- Encloses a frameless motor in a robot joint and carries the brake and drive board on its back.
- Datum z = 0: face on the gear housing, with four M2.5 threads on a 70 mm circle from 67.5°. A centring plate 59.99 mm across stands up 1.8 mm from it.
- Stator: 59.97 mm across, z = 10.7 to 20.7; its windings end at z = 25.2 and are 56.4 mm across.
- Rear shaft bearing: 24 × 5 mm, from z = 26.2, with a 0.8 mm spring washer behind it.
- Board: at z = 41.7 on three M2.5 standoffs, 52 mm circle from 60°.
- Brake solenoid at 225°: M2.5 screws 20 mm out, 7 mm to each side. Its 3 mm pin slides inward, 4.2 mm above the seat.
- A 22 × 12 mm block at x = -2, y = 22 brings the board's heat; two M2.5 screws, 12 mm apart along x.
- Three motor leads pass at radius 25 mm, 135°.
- 0.5 N·m rated, 3,000 rpm.
- 1,200 a year.

A cup shape lets one setting bore the stator's seat, the plate's register and the rear bearing's seat on one axis. 6061-T6 leads away the heat of motor and board, and it turns well from bar.

The 60 mm bore centres on the plate and takes the bonded stator, which stops against a 1 mm step. The barrel's wall is 2 mm. At the front a flange 74.8 mm across and 3 mm thick takes the four screws.

The back is 4.5 mm thick, so the threads for standoffs, solenoid and heat block go right through it. It starts 1 mm behind the windings. That thickness also sets the height of the brake: the bearing and its washer need a boss that ends 2.2 mm above the back, and the pin's underside passes at 2.7 mm, which leaves 0.5 mm.

A lip in the boss holds the spring washer, which preloads the shaft. A 7.5 mm hole lets the motor leads through.

The model, in CadQuery:

```python
"""Large motor housing. Here z = 0 is the joint's output face; the brief's datum, the face on the gear housing, lies at z = 53.3."""

import cadquery as cq

SCREW, SCREW_CLEAR = 2.5, 2.7
LEAD_IN = 0.4
ROLLER_TOP = 20
PLATE_T = 3.6
BEARING_OD = 24
BEARING_W = 5
WAVE_WASHER_H = 0.8
WASHER_LIP_R = 10
MOTOR_BACK_T, MOTOR_SCREW_START = 4.5, 67.5  # the back carries the brake pin 0.5 clear of the bearing's boss
HEAT_BRIDGE_AT = (-2, 22)
HEAT_BRIDGE_SCREWS = 12
STANDOFF_START = 60
MOTOR_LEAD_AT = 135
BRAKE_AT = 225
LEAD_HOLE = 7.5
SOLENOID_SCREWS = [(20, 7), (20, -7)]

spline_od = 60
cup_l = 28
clamp_t = 3.5
motor_flange_t = 3
barrel_r = 32  # of the motor housing behind its flange
standoff_r = 26
stack = 10
winding = 4.5

gear_r = spline_od / 2  # the stator is as large
motor_flange_r = gear_r + 7.5
motor_screw_r = motor_flange_r - 2.5
cup_z = ROLLER_TOP + clamp_t
plate_z = cup_z + cup_l
motor_z = plate_z + PLATE_T / 2  # face between gear and motor housing; the front bearing begins here
stack_z = plate_z + 8 + winding
winding_z = stack_z + stack + winding  # rear end of the windings
rear_z = winding_z + 1  # rear bearing
back_z = rear_z + MOTOR_BACK_T
lead_r = gear_r - 5

bearing_r = BEARING_OD / 2
boss = bearing_r + 2
seat_top = rear_z + BEARING_W + WAVE_WASHER_H
flange_top, stack_top = motor_z + motor_flange_t, stack_z + stack

outside = [
    (motor_flange_r - 0.1, motor_z),
    (motor_flange_r - 0.1, flange_top),
    (barrel_r, flange_top),
    (barrel_r, back_z - LEAD_IN),
    (barrel_r - LEAD_IN, back_z),
    (boss, back_z),
    (boss, seat_top + 0.9),
]
inside = [
    (gear_r + 0.3, motor_z),
    (gear_r, motor_z + 0.3),
    (gear_r, stack_top),
    (gear_r - 1, stack_top),
    (gear_r - 1, rear_z),
    (bearing_r + LEAD_IN, rear_z),
    (bearing_r, rear_z + LEAD_IN),
    (bearing_r, seat_top),
    (WASHER_LIP_R, seat_top),
    (WASHER_LIP_R, seat_top + 0.9),
]

housing = (
    cq.Workplane("XZ")
    .polyline(outside + inside[::-1])
    .close()
    .revolve(360, (0, 0, 0), (0, 1, 0))
)

# flange screws
housing = housing.cut(
    cq.Workplane("XY", origin=(0, 0, motor_z))
    .polarArray(motor_screw_r, MOTOR_SCREW_START, 360, 4)
    .circle(SCREW_CLEAR / 2)
    .extrude(motor_flange_t + 0.5)
)

# standoffs
back = cq.Workplane("XY", origin=(0, 0, back_z))
housing = housing.cut(
    back.polarArray(standoff_r, STANDOFF_START, 360, 3)
    .circle(SCREW / 2)
    .extrude(-(MOTOR_BACK_T + 1))
)

# brake solenoid
housing = housing.cut(
    cq.Workplane("XY")
    .pushPoints(SOLENOID_SCREWS)
    .circle(SCREW / 2)
    .extrude(-(MOTOR_BACK_T + 1))
    .rotate((0, 0, 0), (0, 0, 1), BRAKE_AT)
    .translate((0, 0, back_z))
)

# motor leads
housing = housing.cut(
    cq.Workplane("XY")
    .center(lead_r, 0)
    .circle(LEAD_HOLE / 2)
    .extrude(-(MOTOR_BACK_T + 0.5))
    .rotate((0, 0, 0), (0, 0, 1), MOTOR_LEAD_AT)
    .translate((0, 0, back_z))
)

# heat bridge
housing = housing.cut(
    cq.Workplane("XY", origin=(*HEAT_BRIDGE_AT, back_z))
    .pushPoints([(HEAT_BRIDGE_SCREWS / 2, 0), (-HEAT_BRIDGE_SCREWS / 2, 0)])
    .circle(SCREW / 2)
    .extrude(-(MOTOR_BACK_T + 1))
)

result = housing
```
